In an inspection machine, 3 g cable ties are let go close to an upright acrylic partition and must land near the middle of what lies below; ten of these guides are needed a year. Take x from the partition's face, y from the machine's front and z from the table: heads fall between x -28 and -14 mm, rejects at y 108 with a 60 mm strap lying toward +y, good ties at y 268. The reject bin's rim is at z 50, from x -139 to -7; the belt's surface is at z 56.5, from x -73 to -15. The partition takes M4 screws at y 100 and 260, z 152, a mirror's holder begins above z 165, and a thin cross wall is welded to the guide at y 250.

A falling tie only needs a nudge away from the partition, so one bent sheet does it. I use 1.5 mm stainless steel 304, which needs no paint where plastic slides and welds readily to the cross wall.

The upper part lies flat on the partition from z 103 to 160, below the mirror's holder, with two 4.5 mm holes for the screws. Below the bend, a lip leans out 20 mm over a drop of 24 mm, about 40° from upright. It reaches under the falling head and turns it toward the middle. The slope is steep enough that a light tie should not rest on it; this has to be tried.

The lip ends at z 79. That leaves 22 mm over the belt, so a tie lying there passes. The sheet runs from y 40 to 284, so one piece serves both drop points.

The part in build123d (millimetres):

```python
"""Drop deflector."""

from functools import cache
from build123d import *

UP = (0, 0, 1)
RIGHT = (1, 0, 0)
LEFT = (-1, 0, 0)
BACK = (0, 1, 0)
CUT = Mode.SUBTRACT
CLEAR = {3: 3.4, 4: 4.5, 5: 5.5, 6: 6.6, 8: 9, 10: 11}
PANEL = 1.5
DEFLECTOR_Y, DEFLECTOR_Z, DEFLECTOR_REACH, DEFLECTOR_SCREWS = (40, 284), (79, 103, 160), 20, [(100, 152), (260, 152)]


def at(point, way=UP):
    """A place whose z points the given way."""
    return Plane(origin=point, z_dir=way).location


def boss(spots, way, d, length, mode=Mode.ADD):
    with Locations(*[at(p, way) for p in spots]):
        Cylinder(d / 2, length, align=(Align.CENTER, Align.CENTER, Align.MIN), mode=mode)


def drilled(spots, way, d, depth):
    boss(spots, way, d, depth, CUT)


def outline(corners, plane=Plane.XY):
    """A sketch through corners (u, v) or (u, v, radius)."""
    with BuildSketch(plane) as s:
        Polygon(*[c[:2] for c in corners], align=None)
        for u, v, r in (c for c in corners if len(c) == 3):
            fillet(s.vertices().sort_by_distance((u, v, 0))[0], r)
    return s.sketch


def prism(axis, corners, span, mode=Mode.ADD):
    """An outline drawn along "x" (corners are y, z), "y" (x, z) or "z" (x, y)."""
    low, high = sorted(span)
    plane, way = {"x": (Plane.YZ.offset(low), RIGHT), "y": (Plane.XZ.offset(-low), BACK), "z": (Plane.XY.offset(low), UP)}[axis]
    extrude(outline(corners, plane), high - low, dir=way, mode=mode)


def folded(axis, path, t, span, r=None):
    """Sheet that lies to the left of the path, bent at each corner with inside radius r."""
    r, points = r or t, [Vector(*p) for p in path]
    ways = [(b - a).normalized() for a, b in zip(points, points[1:])]
    near, far = [], []
    for p, before, after in zip(points, ways[:1] + ways, ways + ways[-1:]):
        across = Vector(-before.Y - after.Y, before.X + after.X)
        q, turn = p + across * (t / (1 + before.dot(after))), before.cross(after).Z
        radii = ((), ()) if abs(turn) < 1e-6 else ((r + t,), (r,)) if turn > 0 else ((r,), (r + t,))
        near.append((p.X, p.Y, *radii[0]))
        far.append((q.X, q.Y, *radii[1]))
    prism(axis, near + far[::-1], span)


@cache
def make_drop_deflector():
    """It lies on the partition at x = 0, and turns a falling tie toward the middle of the belt or the bin"""
    lip, knee, top = DEFLECTOR_Z
    with BuildPart() as p:
        folded("y", [(-DEFLECTOR_REACH, lip), (0, knee), (0, top)], PANEL, DEFLECTOR_Y)
        drilled([(0, y, z) for y, z in DEFLECTOR_SCREWS], LEFT, CLEAR[4], PANEL)
    return p.part


result = make_drop_deflector()
```
